A water probe stands upright behind the forward crossbar of our survey boat. Design what holds it.

Measure x aft and y to starboard from the probe's axis, z up from the keels.

The probe is a smooth cylinder, 86 mm across, from z = 23 to 543, weighing 1.9 kg. Users slide it out upwards and may reset its height. The crossbar is a 30 mm square tube centred at z = 336, with its rear face at x = -53. It has 8.5 mm holes right through, fore and aft, at y = 0 and y = 30. A flat rail lies on the crossbar and runs aft, from y = 47.5 outwards, between z = 351 and 357: stay clear.

Under tow the water pushes the probe aft with 60 N at z = 95. Spray and sun. We build two a year, so no tooling.

The drag acts 241 mm below the crossbar, so the holder must resist 14.5 N m as well as grip a cylinder. I print it in one piece in PA12 powder, with the collars lying in the layers.

Two collars, 26 mm high, sit at z = 336 and 387. With 51 mm between them the lower one carries 60 × 292 / 51 = 344 N, little for its area. Each has a bore of 86.3 mm, a wall of about 5 mm and a 3 mm slit drawn shut by an M5 screw. Loosened, they let the probe slide.

A saddle 84 mm wide fits the crossbar's rear face, with 8 mm lips reaching 12 mm over and under it. It stays inside the rail. Threaded M8 inserts at y = 0 and 30 take bolts from the front. If the lips gave no help, each bolt would pull about 500 N, so the inserts' hold in nylon is to be tested.

CAD program (FreeCAD, mm):

```python
"""Probe holder. Two slit collars on a saddle that is bolted to the back of the forward crossbar."""

import FreeCAD as App
import Part
from FreeCAD import Vector

CLEAR = {2.5: 2.9, 3: 3.4, 4: 4.5, 5: 5.5, 6: 6.6, 8: 8.5}  # clearance holes, by thread
FORE_X = 222
BAR = 30
BAR_Z = 336
BAR_PITCH = 30
PROBE_X = 290
PROBE_D = 86
PROBE_TOP = 543
CLAMP_ZS, CLAMP_H, CLAMP_T, CLAMP_GAP, CLAMP_SCREW_X, CLAMP_EARS = (BAR_Z, 387), 26, 5, 3, 56, 20
SADDLE_W, SADDLE_LIP, SADDLE_REACH, SADDLE_PLAY = 84, 8, 12, 0.3  # lips over and under the crossbar
SADDLE_YS = (0, BAR_PITCH)


def holes(d, spots, deep, direction):
    """Round holes, from their spots along a direction."""
    return [Part.makeCylinder(d / 2, deep, Vector(*spot), direction) for spot in spots]


def block(x0, x1, y0, y1, z0, z1):
    return Part.makeBox(x1 - x0, y1 - y0, z1 - z0, Vector(x0, y0, z0))


def oblong(length, width, radius, x, z0, z1):
    """A block centred on x and y = 0, with its upright edges rounded."""
    body = block(x - length / 2, x + length / 2, -width / 2, width / 2, z0, z1)
    upright = [e for e in body.Edges if abs(e.Vertexes[0].Z - e.Vertexes[1].Z) > 1]
    return body.makeFillet(radius, upright)


SADDLE_BACK, SADDLE_HALF = FORE_X + BAR / 2 - PROBE_X, (BAR + SADDLE_PLAY) / 2 + SADDLE_LIP

solids = []
for z in CLAMP_ZS:
    z0, z1 = z - CLAMP_H / 2, z + CLAMP_H / 2
    solids.append(Part.makeCylinder(PROBE_D / 2 + CLAMP_T, CLAMP_H, Vector(0, 0, z0)))
    solids.append(block(SADDLE_BACK, -20, -SADDLE_W / 2, SADDLE_W / 2, z0, z1))
    solids.append(oblong(24, CLAMP_EARS, 3, CLAMP_SCREW_X - 4, z0, z1))
solids.append(block(SADDLE_BACK, SADDLE_BACK + 9, -16, 16, CLAMP_ZS[0], CLAMP_ZS[1]))
solids.append(oblong(SADDLE_REACH + 9, SADDLE_W, 6, SADDLE_BACK + (9 - SADDLE_REACH) / 2, BAR_Z - SADDLE_HALF, BAR_Z + SADDLE_HALF))
holder = solids[0].multiFuse(solids[1:]).removeSplitter()

cuts = [block(SADDLE_BACK - BAR, SADDLE_BACK, -SADDLE_W, SADDLE_W, BAR_Z - SADDLE_HALF + SADDLE_LIP, BAR_Z + SADDLE_HALF - SADDLE_LIP)]
cuts += holes(PROBE_D + 0.3, [(0, 0, 0)], PROBE_TOP, Vector(0, 0, 1))
cuts.append(block(0, PROBE_D, -CLAMP_GAP / 2, CLAMP_GAP / 2, 0, PROBE_TOP))
cuts += holes(9, [(SADDLE_BACK, y, BAR_Z) for y in SADDLE_YS], -SADDLE_BACK, Vector(1, 0, 0))
cuts += holes(CLEAR[5], [(CLAMP_SCREW_X, -CLAMP_EARS, z) for z in CLAMP_ZS], 2 * CLAMP_EARS, Vector(0, 1, 0))
for tool in cuts:
    holder = holder.cut(tool)

result = holder.removeSplitter()
Part.show(result)
```
